The tip of a prosthetic thumb is bent by a thin steel link beside the thumb. The link's root end needs a pivot on the thumb's bracket.

- Datum: the bracket's side face.
- Bracket: aluminium, 8 mm thick, with a 2.98 mm reamed hole right through. Nothing may stand out on the far side, where another part turns 0.05 mm away.
- Link: stainless, 1.52 mm thick, with a 3.53 mm eye. It runs from 2.20 to 3.72 mm off the face, because a moving fork arm passes between link and bracket. The arm comes within 1.86 mm of the pivot's axis. Its other end keeps it in that plane.
- The link must not come off outward.
- Link force: up to 147 N, square to the pivot. The link turns about 32°.
- Fitted from the link's side, last.
- 120 a year.

The link stands off the bracket, so its pivot is a short cantilever. A headed stud, pressed in from the link's side, needs no thread or clip.

The journal is 3.5 mm across and 3.77 mm long. The fork arm passes it with 0.11 mm to spare, so it can't be made thicker. It ends in a shoulder on the bracket's face, which sets the depth and leaves the link 0.05 mm under the head. The head is 4.4 mm across and only 0.6 mm thick; that is enough to keep the link on.

The shank is 3 mm, a press fit in the 2.98 mm hole, and 7.73 mm long, so it ends 0.27 mm inside the far face. The weakest section is the shank at the shoulder: 147 N × 2.96 mm on 2.65 mm³ gives 164 MPa.

Hard phosphor bronze rod bears that and runs dry against the stainless eye, where a stainless stud could gall. The stud is turned complete from bar.

The model, in CadQuery:

```python
"""Bracket stud. Z = 0 is under the head, 3.77 mm off the bracket's side face; Z runs into the bracket."""

import cadquery as cq

PIVOT_D = 3
LEAD_IN = 0.3
THUMB_LINK_T = 1.52
THUMB_LINK_X = -6.2
STUD_D, STUD_L, STUD_HEAD, STUD_HEAD_L = 3.5, 11.5, 4.4, 0.6
BRACKET_T = 8
STUD_X = THUMB_LINK_X - THUMB_LINK_T - 0.05
STUD_JOURNALS = (-BRACKET_T / 2 - STUD_X, THUMB_LINK_X + 0.1 - STUD_X)

journal = STUD_JOURNALS[0]

r = PIVOT_D / 2
stud = (
    cq.Workplane("XZ")
    .polyline([
        (0, -STUD_HEAD_L),
        (STUD_HEAD / 2, -STUD_HEAD_L),
        (STUD_HEAD / 2, 0),
        (STUD_D / 2, 0),
        (STUD_D / 2, journal),
        (r, journal),
        (r, STUD_L - LEAD_IN),
        (r - LEAD_IN, STUD_L),
        (0, STUD_L),
    ])
    .close()
    .revolve(360, (0, 0, 0), (0, 1, 0))
)

result = stud
```
